A drone's speed controller loses about 13 W, and nearly 9 W of that should go down into the four aluminium arms below it. Design the piece that takes it there.

Heights are from the arms' top face, positions from the middle of the board. The arms meet under the middle. A 3 mm floor plate of poor conductor lies on them, with a 25 mm round window in the middle. Four nuts, 5.6 across, stand on that plate up to 4.5 mm, on a 30.5 mm square. The board's underside is at 6.5 mm, and it floats on soft mounts.

The hot switches stand 1 mm below the board in two rows. Bought soft thermal pads, 11 x 49 x 2 mm, go under them, centred 14.5 mm to each side. Air and stray water must still drain through the middle. 3,000 a year.

The heat starts in two rows at the sides and must leave through a window in the middle, so the piece is a plate with a boss under it. Aluminium 6061-T6 conducts well and mills easily.

The plate is 40 x 49 mm, which just covers both pads. Its top lies at 4.5 mm, so a 2 mm pad fills the space to the board and the switches sink 1 mm into it. The soft pads press the sink down without making the floating board rigid.

The boss is 24.6 mm across, 0.2 mm clear all round in the window, and chamfered to find its way in. It is 3.4 mm high against the 3 mm floor, so that it stands on the arms and doesn't hang on the floor plate. That leaves 1.1 mm for the plate.

The floor is phenolic laminate, and a 3 mm sheet can come about 0.25 mm too thick. That would hold a 3.2 mm boss 0.05 mm off the arms. With 3.4 mm, the sink's plate still clears such a floor by 0.15 mm.

Four 6.5 mm holes clear the nuts. A 12 mm hole through the middle lets air and water pass; the heat uses the ring round it.

CAD program (FreeCAD, mm):

```python
"""Heat sink. A plate under the speed controller's switches; its boss, whose face is z = 0, passes their heat on to the four arms."""

import FreeCAD as App
import Part
from FreeCAD import Vector

PLATE_T = 3
STACK_PITCH = 30.5  # standard pattern of the board's mounts
SINK_WINDOW = 25  # in the floor plate, for the heat sink's boss
PRESS_NUT_H = 1.5
SINK_W, SINK_L, SINK_R, SINK_T, SINK_H = 40, 49, 2, 1.1, PLATE_T + PRESS_NUT_H  # the boss is 0.4 higher than the floor plate, which can come 0.25 too thick
SINK_BOSS_D, SINK_CHAMFER, SINK_VENT, SINK_HOLE = SINK_WINDOW - 0.4, 0.5, 12, 6.5


def pairs(*points):
    return [(side * x, y) for x, y in points for side in (1, -1)]


def square(y):
    """The four holes of a stack pattern about (0, y)."""
    return pairs((STACK_PITCH / 2, y - STACK_PITCH / 2), (STACK_PITCH / 2, y + STACK_PITCH / 2))


boss = Part.makeCylinder(SINK_BOSS_D / 2, SINK_H - SINK_T)
boss = boss.makeChamfer(SINK_CHAMFER, [e for e in boss.Edges if e.CenterOfMass.z < 0.01])

plate = Part.makeBox(SINK_W, SINK_L, SINK_T, Vector(-SINK_W / 2, -SINK_L / 2, SINK_H - SINK_T))
plate = plate.makeFillet(SINK_R, [e for e in plate.Edges if e.BoundBox.ZLength > SINK_T / 2])

holes = [Part.makeCylinder(SINK_HOLE / 2, SINK_H, Vector(x, y, 0)) for x, y in square(0)]  # round the press nuts
vent = Part.makeCylinder(SINK_VENT / 2, SINK_H)  # air and rain pass down between the roots

result = boss.fuse(plate).cut(holes + [vent]).removeSplitter()
Part.show(result)
```
